Users check the zero of a 75 to 100 mm micrometer with a loose standard, which they hold between its two flat carbide faces, each 6.35 mm across. Design the standard itself: 75 mm long, right to 0.0025 mm at 20 °C.

It is placed by hand, so expect it to lie a degree or so out of square. The faces close on it with 5 to 15 N. A plastic grip is pushed over it to the middle, from one end; the grip's bore is 6.4 mm, with a tighter land of 6.2 mm in the middle that has to hold by friction. The standard is used daily for five years, near grit, and is wiped with an oily cloth. We need 4,000 a year.

Tilt decides the shape. With flat ends 6 mm across, one degree out of square would make the rod measure about 0.1 mm too long at its corners. So both ends lie on one sphere of 75 mm diameter, centred in the rod's middle. Any line through that centre is then 75 mm long, and a small tilt changes nothing.

The diameter is 6.3 mm: 0.1 mm tight in the grip's land and free in the rest of its bore. The domed ends fall away by only about 0.1 mm at the rim. A 0.3 mm chamfer protects the rim and leads the rod into the grip.

Daily contact with carbide would wear soft steel, so the rod is O1, hardened to 61 HRC. It is ground all over, then lapped at the ends to within 0.002 mm and compared with gauge blocks.

The part in CadQuery (millimetres):

```python
"""Setting rod."""

from math import sqrt
import cadquery as cq

ROD_L = 75
EDGE = 0.3
ROD_D = 6.3
ROD_SAG = (ROD_L - sqrt(ROD_L**2 - (ROD_D - 2 * EDGE) ** 2)) / 2

END_R = ROD_D / 2 - EDGE
MID_SAG = (ROD_L - sqrt(ROD_L**2 - END_R**2)) / 2  # sag of the end at half of END_R

# both ends lie on one sphere, lapped to its length within 0.002
result = (
    cq.Workplane("XY")
    .moveTo(0, 0)
    .threePointArc((MID_SAG, END_R / 2), (ROD_SAG, END_R))
    .lineTo(ROD_SAG + EDGE, ROD_D / 2)
    .lineTo(ROD_L - ROD_SAG - EDGE, ROD_D / 2)
    .lineTo(ROD_L - ROD_SAG, END_R)
    .threePointArc((ROD_L - MID_SAG, END_R / 2), (ROD_L, 0))
    .close()
    .revolve(360, (0, 0, 0), (1, 0, 0))
)
```
